The rear wall of our cold room has one layer of insulation, but screws, a probe and a thermal switch sit in recesses that go right through it. Cover these from inside. Inside is 4 °C, outside 25 °C or warmer.

Datum: x from the mid-plane, y from the case's rear, z from the bench.
- The first layer's face is at y 16.7. The roof insulation begins at y 26.7.
- Side insulation has its inner faces at x ±132.3. The shelf's underside is at z 218; a drip tray's rim lies below, top at z 33.
- The cooler's gasket, 110 wide and 162 high, comes through at (-30, 124).
- Leads pass backward beside the gasket, between x 25 and 39, at z 100.2, 124 and 177.8. The top group is three leads, each under 4 thick.

250 a year, no load.

Between the first layer and the roof insulation there are 10 mm, so a 10 thick sheet of closed-cell foam fills the space. It spans the full 264.5 between the side pads and goes up to the shelf, where the roof insulation's edge gives it a bonding face. Its foot stops 0.3 above the drip tray's rim.

The cooler's window is 110.4 × 162.4, 0.2 clear all round: close enough to shut the joint, loose enough to slip over the gasket.

The leads get three notches, 5 high, that open into that window and reach x 39. Open notches let plugged leads be laid in from the side; closed holes would have to be threaded. The three leads at the top lie side by side in their notch's 14 mm of length.

The leads alone don't shut the notches. Each is 70 mm² in area, and a lead 4 thick fills 13 of that: over 30 would stay open at the top, and over 55 at each of the two single leads. Behind them the first layer is cut away to x 39 and beyond, so cold air could flow in at one notch and out at another, past the warm rear wall, the probe and the switch. So each notch is packed round its leads with soft, non-hardening sealing putty, over its full 14 × 5 and through the foam's 10. The putty goes in as the leads are laid, before the gasket fills the window.

Every cut goes through, so one steel-rule die makes it.

The part in build123d (millimetres):

```python
"""Rear liner. A second ply, from side pad to side pad, over the rear pad's recesses; the cooler's leads lie in its notches."""

from build123d import *

HALF = 150
SEAM = 0.3
T_COVER = 1.21
T_FRAME = 1.52
REAR_GAP, SIDE_GAP = 4, 5
REAR_Y = T_COVER + REAR_GAP
REAR_IN = REAR_Y + T_FRAME
COOLER_X = -30
COOLER_Z = 124
SHROUD_H = 154
SINK_H = 73.3
SINK_RISE = SHROUD_H / 2 - T_FRAME - SINK_H / 2
SINK_Z = (COOLER_Z + SINK_RISE, COOLER_Z - SINK_RISE)
COLD_W = 110
GASKET_L = 162
FAN_LEAD_X = 36
MODULE_LEADS = [z + 15 for z in SINK_Z]
INSIDE = HALF - T_COVER
WALL_OUT = INSIDE - SIDE_GAP
WALL_IN = WALL_OUT - T_FRAME
SHELF_Z = 218
PAD = 10
PAN_RIM = 33
X, Y, Z = Vector(1, 0, 0), Vector(0, 1, 0), Vector(0, 0, 1)
CUT = Mode.SUBTRACT
SKETCH_ON = {"x": (Plane.YZ, 1, X), "y": (Plane.XZ, -1, Y), "z": (Plane.XY, 1, Z)}


def prism(axis, outline, a0, a1, mode=Mode.ADD):
    """Extrudes an outline of corners (u, v) or (u, v, radius) along x, y or z."""
    plane, sign, way = SKETCH_ON[axis]
    with BuildSketch(plane.offset(sign * a0)) as sketch:
        Polygon(*[c[:2] for c in outline], align=None)
        for u, v, r in (c for c in outline if len(c) > 2 and c[2]):
            fillet(sketch.vertices().sort_by_distance((u, v, 0))[0], r)
    extrude(sketch.sketch, amount=a1 - a0, dir=way, mode=mode)


def block(xs, ys, zs, r=0, axis="z", mode=Mode.ADD):
    """A block between pairs of coordinates, with its edges along axis rounded."""
    (u0, u1), (v0, v1), (a0, a1) = map(sorted, {"x": (ys, zs, xs), "y": (xs, zs, ys), "z": (xs, ys, zs)}[axis])
    prism(axis, [(u0, v0, r), (u1, v0, r), (u1, v1, r), (u0, v1, r)], a0, a1, mode)


def span(size, middle=0):
    return middle - size / 2, middle + size / 2


with BuildPart() as liner:
    ys, edge = (REAR_IN + PAD, REAR_IN + 2 * PAD), COOLER_X + COLD_W / 2
    block(span(2 * (WALL_IN - PAD)), ys, (PAN_RIM + SEAM, SHELF_Z))
    block(span(COLD_W + 0.4, COOLER_X), ys, span(GASKET_L + 0.4, COOLER_Z), mode=CUT)
    for z in (*MODULE_LEADS, COOLER_Z):  # packed with sealing putty round the leads
        block((edge, FAN_LEAD_X + 3), ys, span(5, z), mode=CUT)

result = liner.part
```
